An underwater vehicle is driven by ducted thrusters, each with a hydraulic motor that turns this part directly, in either direction.

Heights are measured along the shaft from the duct's motor end.

- Duct: 386 mm bore, with a guard across it at 150 mm.
- Shaft: 25 mm, from a shoulder at 30 mm to its end at 109 mm, with an M10 thread in the end.
- Key: 8 mm wide, standing 3 mm out of the shaft, from 40 to 100 mm.
- Torque: 130 Nm at 1,200 rpm, 150 Nm at most.
- It pushes about as often astern as ahead.
- Sea water to 2,000 m.
- 84 a year.

Twisted blades are slow to mill from solid, and 84 a year are enough for investment casting. In A356 only the bore, the keyway and the hub's two end faces are then cut, the faces square to the bore, as the propeller is clamped on them.

Four blades reach a diameter of 380 mm, 3 mm short of the duct all round. The pitch is also 380 mm. Because the thruster works both ways, each blade section is the same on both faces and at both edges. The blades widen from about 70 mm at the hub to about 180 mm at the tip, while their thickness along the shaft falls from about 25 to 7 mm, so the metal is at the root where the bending is. A 6 mm fillet runs all round each root, as in a sharp corner the casting can tear as it cools and the reversing load can start a crack. The fillets end about 5 mm short of the hub's end faces, so the cuts there leave them whole.

The hub is 80 mm across and runs from the shoulder to 110 mm. It stands 1 mm past the shaft's end, so a washer clamps the hub and not the shaft. At 150 Nm the key presses on it with 12,000 / (3 × 60) = 67 MPa.

CAD program (build123d, mm):

```python
"""Propeller."""

from math import atan2, cos, pi, sin
from build123d import *

UP = (0, 0, 1)
SIDES = (-1, 1)  # the two edges of a blade
BASE, TOP = (Align.CENTER, Align.CENTER, Align.MIN), (Align.CENTER, Align.CENTER, Align.MAX)
CUT = Mode.SUBTRACT


def spot(x, y, z, way=UP):
    return Location(Plane((x, y, z), z_dir=way))


DUCT_L = 150
PROP_R, PROP_PITCH, PROP_BLADES, HUB_D, HUB_Z, PROP_SHAFT, PROP_KEY = 190, 380, 4, 80, (30, 110), 25, (8, 3.3)
PROP_SECTIONS = [(30, 62, 26), (110, 130, 14), (196, 180, 6)]  # radius, chord, thickness along the shaft
PROP_ROOT, ROOT_R = (67, 24.5), 6  # chord and thickness at the hub, and the fillet round them


def block(xs, ys, zs, mode=Mode.ADD):
    with Locations([(xs[0], ys[0], zs[0])]):
        Box(xs[1] - xs[0], ys[1] - ys[0], zs[1] - zs[0], align=Align.MIN, mode=mode)


def boss(spots, d, height, mode=Mode.ADD):
    with Locations(*spots):
        Cylinder(d / 2, height, align=BASE, mode=mode)


def drill(spots, d, depth):
    with Locations(*spots):
        Cylinder(d / 2, depth, align=TOP, mode=CUT)


def keyway(bore, key, zs, mode=CUT):
    """A DIN 6885 keyway toward +x; a key, if it is added."""
    ease_by = 0.04 if mode == Mode.ADD else 0
    block((0, bore / 2 + key[1] - 7 * ease_by), (-key[0] / 2 + ease_by, key[0] / 2 - ease_by), zs, mode)


def blade_line(radius, chord):
    """Leading and trailing edge of a blade's section, on the plane x = radius."""
    angle = atan2(PROP_PITCH, 2 * pi * max(radius, HUB_D / 2))
    return [Vector(radius, s * chord / 2 * cos(angle), sum(HUB_Z) / 2 + s * chord / 2 * sin(angle)) for s in SIDES]


def blade_section(radius, chord, thickness):
    a, b = blade_line(radius, chord)
    edge, belly = Vector(0, 0, 1.5), Vector(0, 0, thickness / 2)
    return Wire([Edge.make_spline([a + edge, (a + b) / 2 + belly, b + edge]), Edge.make_line(b + edge, b - edge),
                 Edge.make_spline([b - edge, (a + b) / 2 - belly, a - edge]), Edge.make_line(a - edge, a + edge)])


def root_section(spread, height):
    """A blade's outline at this height over the hub, where the fillet makes it wider by spread all round."""
    r, middle, (chord, thickness) = HUB_D / 2, sum(HUB_Z) / 2, PROP_ROOT
    tip = blade_line(r + ROOT_R, chord)[1]
    edge, belly = 1.5 + 0.74 * spread, thickness / 2 + 1.65 * spread  # measured along the shaft, to which the blade slants

    def point(k, s):
        angle = k * (tip.Y + spread) / r
        return Vector((r + height) * cos(angle), (r + height) * sin(angle), middle + k * (tip.Z - middle + 0.54 * spread) + s * (belly - (belly - edge) * k**2))

    upper, lower = ([point(k / 3, s) for k in range(-3, 4)] for s in (1, -1))
    return Wire([Edge.make_spline(upper), Edge.make_line(upper[-1], lower[-1]), Edge.make_spline(lower[::-1]), Edge.make_line(lower[0], upper[0])])


def propeller_casting():
    heel, *rest = [blade_section(*row) for row in PROP_SECTIONS]
    # The fillet is drawn in narrow flats, within 0.1 of its round; the first starts just inside the hub
    flats = [root_section(ROOT_R, -0.2), *[root_section(ROOT_R * (1 - cos(k * pi / 12)), ROOT_R * (1 - sin(k * pi / 12))) for k in range(5, -1, -1)]]
    blade = Solid.make_loft([heel, *flats, *rest], ruled=True)
    with BuildPart() as part:
        with PolarLocations(0, PROP_BLADES):
            add(blade)
        Cylinder(PROP_R, 2 * DUCT_L, mode=Mode.INTERSECT)
        boss([spot(0, 0, HUB_Z[0])], HUB_D, HUB_Z[1] - HUB_Z[0])
    return part.part


with BuildPart() as part:
    add(propeller_casting())
    drill([spot(0, 0, HUB_Z[1])], PROP_SHAFT, HUB_Z[1])
    keyway(PROP_SHAFT, PROP_KEY, HUB_Z)

result = part.part
```
